The floor part of a robot vacuum's charging dock. Datum: the floor, under the middle of the front edge; x runs back.

- The robot (1.9 kg) drives on with its castor only: a roller 16 mm across and 12 wide, in a swivelling fork 33 across. The roller should settle about 30 back.
- Its brush hubs pass 80 mm off the centre line, down to x 23.
- Two sprung contacts, 7 wide and 0.8 thick, at y ±39: screwed from below at x 85 against faces at height 3.8, crests at x 26 to 34 and height 12.6, tips at x 16. Docked, the robot's underside is about 11 up there.
- A tower stands from x 79 to 117 in the middle, its front corners reaching forward to 68. It is about 150 wide, its screw bosses ending at height 62, x 95, y ±49. Its front holds a window 106 wide, whose flange reaches 3.4 in from the tower's face and needs backing at the foot.
- A DC socket, 9 wide, 11 high and 14 long, stands on the base with its mouth in the tower's right flank, seen from the front: x 84, 71 off the centre line. The tower's wall comes down between its flanges.
- Circuit board: height 40, screws at x 103, y ±25.
- Four feet, 8 across and 1.5 high.

50,000 a year; visible in the living room.

Only the castor climbs the dock, so I give it a low path of its own: a channel about 41 mm wide with its floor at 2.4 mm, an easy step for a 16 mm roller. It ends in a dish 39 across and 0.4 deep, where the roller settles. On both sides the ramp rises from 3.5 to 9 mm.

The front is about 142 wide, which lets the brush hubs pass. Behind them it spreads to steady the tower.

Each contact rises through a slot in a mound 8.4 high, below the docked robot. The mound guards the strip's sides, and a pocket in its nose holds the tip down.

Tall hollow posts meet the tower's bosses at 62 mm, so screws from below close the dock. Two more carry the board. A raised blend round the tower's foot locates it and hides the joint.

It is one gloss ABS shell, mostly 1.8 mm thick, drawn straight up. Solid pads for the two front feet would make about 3.5 mm with the ramp above them, twice the wall, and leave sink marks in the gloss. So each pad is a ring 9 mm across with a cross inside, all 0.9 mm thick, half the wall. The foot's edge rests on the ring.

CAD program (FreeCAD, mm):

```python
"""Dock base. Here x runs forward from the front edge: the brief's x 85 is -85."""

import math
import FreeCAD as App
import Part
from FreeCAD import Vector

WALL = 2
THIN = 1.8
DRAFT = 0.6
SIDES = (-1, 1)  # left, right
SMALL_PILOT, SMALL_HOLE, SMALL_BOSS = 1.75, 2.4, 4.4  # for 2.2 thread-forming screws
LARGE_HOLE = 3.1
LARGE_BOSS = 5.8
REAR_WALL = 2.3
JACK_W = 9
JACK_L = 14
PAD_PITCH = 78
DOCK_Z = 0.8
RAMP_Z = 3.5
RAMP_L = 62
DOCK_TOP = 9
BASE_SIDE, BASE_BACK = [(0, 71), (-62, 72), (-106, 85)], -123
TOWER_FRONT, TOWER_SIDE, TOWER_BACK = -79, [(-66, 63), (-101, 79)], -117.5
TOWER_CORNERS = (7, 12)
TOWER_BLEND = 2.5
CHANNEL_W, CHANNEL_X, CHANNEL_Z, DISH_DEPTH = 42, -39, 2.4, 0.4
MOUND_X, MOUND_W, MOUND_TOP = (-54, -12.5), 12, 8.4  # round each contact
PANE_HALF = 53
PANE_T = 3.4
DOCK_POST, DOCK_WELL_D, DOCK_JOINT_Z, DOCK_FEET, FOOT = (-95, 49), 8.4, 62, [(-17, 56), (-103, 38)], (8, 1.5)
DOCK_BOARD_AT = (-101, 0, 40)
DOCK_HOLES = [(-2, 25)]
CONTACT_W = 7
CONTACT_T = 0.8
CONTACT_Z = (3, 5.8)
CONTACT_SCREW = -85
CONTACT_X = (-94, -42, -34, -26, -20.5, -16)  # tail, foot of the hump, its crest, its far foot, tip
CONTACT_PLAY = (1, 0.6)  # in its slot and pocket, lengthwise and sideways


def pairs(places):
    """Places of the right half, each with its twin on the left."""
    return [(x, side * y) for x, y in places for side in SIDES]


def slope(height, draft=DRAFT):
    return abs(height) * math.tan(math.radians(draft))


TOWER_FLANK = math.degrees(math.atan2(TOWER_SIDE[0][0] - TOWER_SIDE[1][0], TOWER_SIDE[1][1] - TOWER_SIDE[0][1]))
DOCK_JACK = App.Placement(Vector(*[(a + b) / 2 for a, b in zip(*TOWER_SIDE)], 0), App.Rotation(Vector(0, 0, 1), TOWER_FLANK))
DOCK_BOARD_POSTS = [(DOCK_BOARD_AT[0] + x, y) for x, y in pairs(DOCK_HOLES)]


def twin(shape):
    """The same shape on the other side of y = 0."""
    return shape.mirror(Vector(0, 0, 0), Vector(0, 1, 0))


def outline_wire(rounds, inset, z):
    """Joins arcs (centre x, centre y, radius, start and end angle of the outward normal) with lines.
    Hollow arcs have a negative radius."""
    arcs = []
    for x, y, radius, start, end in rounds:
        r = radius - inset
        arcs.append([Vector(x + r * math.cos(a), y + r * math.sin(a), z) for a in (start, (start + end) / 2, end)])
    edges = []
    for arc, following in zip(arcs, arcs[1:] + arcs[:1]):
        edges.append(Part.Arc(*arc).toShape())
        if (following[0] - arc[2]).Length > 1e-6:
            edges.append(Part.LineSegment(arc[2], following[0]).toShape())
    return Part.Wire(edges)


def drafted(rounds, inset, z0, z1, draft=DRAFT):
    """Extrudes an outline from z0 to z1, narrowing on its way."""
    foot = outline_wire(rounds, inset, z0)
    if not draft:
        return Part.Face(foot).extrude(Vector(0, 0, z1 - z0))
    return Part.makeLoft([foot, outline_wire(rounds, inset + slope(z1 - z0, draft), z1)], True, True)


def block(x0, x1, y0, y1, z0, z1, r=0, draft=DRAFT):
    """A pad or pocket that has these sizes at z1 and widens toward z0."""
    grow = slope(z1 - z0, draft)
    if r:
        quarter = math.pi / 2
        centres = [(x1 - r, y1 - r), (x0 + r, y1 - r), (x0 + r, y0 + r), (x1 - r, y0 + r)]
        rounds = [(x, y, r, i * quarter, (i + 1) * quarter) for i, (x, y) in enumerate(centres)]
        return drafted(rounds, -grow, z0, z1, draft)
    wires = []
    for g, z in ((grow, z0), (0, z1)):
        corners = [Vector(x0 - g, y0 - g, z), Vector(x1 + g, y0 - g, z), Vector(x1 + g, y1 + g, z), Vector(x0 - g, y1 + g, z)]
        wires.append(Part.makePolygon(corners + corners[:1]))
    return Part.makeLoft(wires, True, True)


def posts(places, d, z0, z1, draft=DRAFT):
    """Round bosses or cored holes, d across at z1 and wider toward z0."""
    height, way = abs(z1 - z0), Vector(0, 0, 1 if z1 > z0 else -1)
    if draft:
        return [Part.makeCone(d / 2 + slope(height, draft), d / 2, height, Vector(x, y, z0), way) for x, y in places]
    return [Part.makeCylinder(d / 2, height, Vector(x, y, z0), way) for x, y in places]


def holes(places, d, z0, z1):
    return posts(places, d, z0, z1, 0)


def cored(places, d, z0, z1):
    """Deep moulded holes that open at z0; d holds 3 mm in."""
    return posts(places, d - 2 * slope(abs(z1 - z0) - 3), z0, z1)


def jack_cradle(jack, floor):
    """Holds a DC socket in its place until the wall above comes down between its flanges."""
    half = JACK_W / 2 + 0.05
    cradle = block(-JACK_L - 1.6, -REAR_WALL - 2, -half - 1.5, half + 1.5, floor, floor + 3.5)
    cradle = cradle.cut(block(-JACK_L - 0.05, 0, -half, half, floor + 3.5, floor, draft=2))
    return cradle.transformed(jack.toMatrix())


def bow(end, middle):
    """Centre x and radius of the arc from an end through (middle, 0) to the end's twin."""
    rise = end[0] - middle
    radius = (end[1] ** 2 + rise ** 2) / (2 * rise)
    return middle + radius, radius


def side_corner(corner, a, b, radius):
    """Centre of the fillet between two lines with outward normals at a and b."""
    reach, middle = radius / math.cos((b - a) / 2), (a + b) / 2
    return corner[0] - reach * math.cos(middle), corner[1] - reach * math.sin(middle)


def bow_corner(corner, a, radius, bow_x, bow_radius):
    """Centre of the fillet between a line and a bow, and its direction from the bow's centre."""
    off = (corner[0] - bow_x) * math.cos(a) + corner[1] * math.sin(a) - radius
    along = math.sqrt((bow_radius - radius) ** 2 - off ** 2)
    x = off * math.cos(a) - along * math.sin(a)
    y = off * math.sin(a) + along * math.cos(a)
    return bow_x + x, y, math.atan2(y, x)


def left_side(rounds):
    return [(x, -y, radius, -end, -start) for x, y, radius, start, end in reversed(rounds)]


def base_outline():
    front, waist, back = BASE_SIDE
    a = math.atan2(front[0] - waist[0], waist[1] - front[1])
    b = math.atan2(waist[0] - back[0], back[1] - waist[1])
    rear_x, rear_radius = bow(back, BASE_BACK)
    x, y, turn = bow_corner(back, b, 15, rear_x, rear_radius)
    side = [
        (*side_corner(front, 0, a, 18), 18, 0, a),
        (*side_corner(waist, a, b, -60), -60, a, b),
        (x, y, 15, b, turn),
    ]
    return side + [(rear_x, 0, rear_radius, turn, 2 * math.pi - turn)] + left_side(side)


def base_body(inset=0):
    """The ramp with the castor's channel."""
    body = drafted(base_outline(), inset, DOCK_Z, DOCK_TOP - inset, 6)
    points = [(-RAMP_L, DOCK_TOP - inset), (0, RAMP_Z - inset), (0, DOCK_TOP), (-RAMP_L, DOCK_TOP + 1)]
    section = Part.makePolygon([Vector(x, -100, z) for x, z in points + points[:1]])
    body = body.cut(Part.Face(section).extrude(Vector(0, 200, 0)))
    half, quarter = CHANNEL_W / 2 + inset + 1, math.pi / 2
    channel = [(-CHANNEL_X, 0, half, -quarter, quarter), (CHANNEL_X, 0, half, quarter, 3 * quarter)]
    body = body.cut(drafted(channel, 0, DOCK_TOP, CHANNEL_Z - inset, 12))
    if not inset:
        rims = []
        for place in ((TOWER_FRONT, 0, DOCK_TOP), (CHANNEL_X, PAD_PITCH / 2, DOCK_TOP)):  # deck, ramp
            spot = Part.Vertex(*place)
            face = min(body.Faces, key=lambda f: f.distToShape(spot)[0])
            rims += [e for e in face.Edges if abs(e.CenterOfMass.x + RAMP_L) > 0.01]  # not the crease between them
        body = body.makeFillet(0.5, rims)
    return body


def tower_outline():
    front, back = TOWER_SIDE
    flank = math.radians(TOWER_FLANK)
    front_x, front_radius = bow(front, TOWER_FRONT)
    rear_x, rear_radius = bow(back, TOWER_BACK)
    x0, y0, lean = bow_corner(front, flank, TOWER_CORNERS[0], front_x, -front_radius)
    x1, y1, turn = bow_corner(back, flank, TOWER_CORNERS[1], rear_x, rear_radius)
    lean -= math.pi  # the front is hollow
    side = [(x0, y0, TOWER_CORNERS[0], lean, flank), (x1, y1, TOWER_CORNERS[1], flank, turn)]
    return [(front_x, 0, -front_radius, -lean, lean)] + side + [(rear_x, 0, rear_radius, turn, 2 * math.pi - turn)] + left_side(side)


def tower_kerbs():
    """The blend round the tower's foot, which locates it, and the kerb that backs its window."""
    top = DOCK_TOP + TOWER_BLEND
    tower = tower_outline()
    blend = drafted(tower, -TOWER_BLEND - 1.5, DOCK_TOP - 1, DOCK_TOP, 0)
    blend = blend.fuse(drafted(tower, -0.9, DOCK_TOP, top, 0))
    ledge = [f for f in blend.Faces if abs(f.CenterOfMass.z - DOCK_TOP) < 0.01][0]
    blend = blend.makeFillet(TOWER_BLEND - 0.1, min(ledge.Wires, key=lambda w: w.Length).Edges)
    blend = blend.cut(drafted(tower, -0.3, top, DOCK_TOP - 1, 3))
    blend = blend.common(drafted(base_outline(), 0, DOCK_Z, top, 6))
    notch = Part.makeBox(7, JACK_W + 3, TOWER_BLEND, Vector(-1, -JACK_W / 2 - 1.5, DOCK_TOP))
    blend = blend.cut(notch.transformed(DOCK_JACK.toMatrix()))
    blend = blend.common(Part.makeBox(200, 200, TOWER_BLEND, Vector(-200, -100, DOCK_TOP)))

    backing = drafted(tower, PANE_T + 0.2, DOCK_TOP, top, 3)
    backing = backing.cut(drafted(tower, PANE_T + 1.8, DOCK_TOP, top, 0))
    backing = backing.common(Part.makeBox(30, 2 * PANE_HALF, TOWER_BLEND, Vector(-90, -PANE_HALF, DOCK_TOP)))
    return [blend, backing]


def contact_slots():
    """A contact rises through its slot. Its tip rests under the roof of a pocket in the mound's nose, and stays off the floor when it is pressed"""
    slots = []
    for start, end, top in ((CONTACT_X[1], CONTACT_X[4], MOUND_TOP), (CONTACT_X[3], CONTACT_X[5], CONTACT_Z[1] + CONTACT_T)):
        half = CONTACT_W / 2 + CONTACT_PLAY[1] + slope(MOUND_TOP - top)
        slot = block(start - CONTACT_PLAY[0], end + CONTACT_PLAY[0], PAD_PITCH / 2 - half, PAD_PITCH / 2 + half, DOCK_Z, top, 1)
        slots += [slot, twin(slot)]
    return slots


CONTACT_HOLES = [(CONTACT_X[0] + 2, 1.2), (CONTACT_SCREW, SMALL_HOLE), (CONTACT_SCREW + 5.5, 2)]  # for the wire, the screw and the peg

wires, contacts, pegs = (pairs([(x, PAD_PITCH / 2)]) for x, _ in CONTACT_HOLES)
seat = CONTACT_Z[0] + CONTACT_T

mound = block(*MOUND_X, (PAD_PITCH - MOUND_W) / 2, (PAD_PITCH + MOUND_W) / 2, RAMP_Z, MOUND_TOP, MOUND_W / 2 - 0.5, 3)
mound = mound.makeFillet(1.4, [e for e in mound.Edges if e.CenterOfMass.z > MOUND_TOP - 0.01])
mound = mound.cut(base_body(THIN / 2))

# a ring and a cross for each front foot: solid pads would leave sink marks in the ramp
feet, top, rib = pairs(DOCK_FEET[:1]), RAMP_Z + 0.5, THIN / 2  # the top lies within the sloping ramp's wall
bar = block(-FOOT[0] / 2, FOOT[0] / 2, -rib / 2, rib / 2, top, FOOT[1])
cross = bar.fuse(bar.rotated(Vector(0, 0, 0), Vector(0, 0, 1), 90))
front_pads = []
for (x, y), ring, core in zip(feet, posts(feet, FOOT[0] + 1, top, FOOT[1]), posts(feet, FOOT[0] + 1 - 2 * rib, FOOT[1], top)):
    front_pads.append(ring.cut(core).fuse(cross.translated(Vector(x, y, 0))))

base = base_body().cut(base_body(THIN))
base = base.multiFuse([*tower_kerbs(), jack_cradle(DOCK_JACK, DOCK_TOP), mound, twin(mound)])
base = base.multiFuse(
    posts(pairs([DOCK_POST]), DOCK_WELL_D + 3.2, DOCK_TOP, DOCK_JOINT_Z + 1.5)
    + posts(DOCK_BOARD_POSTS, SMALL_BOSS, DOCK_TOP, DOCK_BOARD_AT[2])
    + posts(contacts, 5, DOCK_TOP - 1, seat)
    + posts(pegs, 3.6, DOCK_TOP - 1, seat)
    + front_pads
    + posts(pairs(DOCK_FEET[1:]), FOOT[0] + 1, DOCK_TOP - 1, FOOT[1])
)
base = base.multiFuse(posts(pegs, 1.9, seat, seat - 1.5, 0))  # keep the contacts straight
base = base.removeSplitter()

cutters = (
    holes([(CHANNEL_X, 0)], CHANNEL_W - 3, CHANNEL_Z, CHANNEL_Z - DISH_DEPTH)
    + posts(pairs([DOCK_POST]), LARGE_BOSS + 0.2, DOCK_JOINT_Z + 1.5, DOCK_JOINT_Z, 20)  # centres the tower's boss
    + posts(pairs(DOCK_FEET[1:]), FOOT[0] - 2.5, DOCK_TOP, FOOT[1] + THIN)
    + posts(pairs([DOCK_POST]), DOCK_WELL_D, DOCK_Z, DOCK_JOINT_Z - WALL)
    + holes(pairs([DOCK_POST]), LARGE_HOLE, DOCK_TOP, DOCK_JOINT_Z)
    + cored(DOCK_BOARD_POSTS, SMALL_PILOT, DOCK_BOARD_AT[2], DOCK_BOARD_AT[2] - 14)
    + cored(contacts, SMALL_PILOT, seat, DOCK_TOP)
    + holes(wires, 3, DOCK_Z + 4, DOCK_TOP)
    + contact_slots()
)
for cutter in cutters:
    base = base.cut(cutter)

result = base.removeSplitter()
Part.show(result)
```
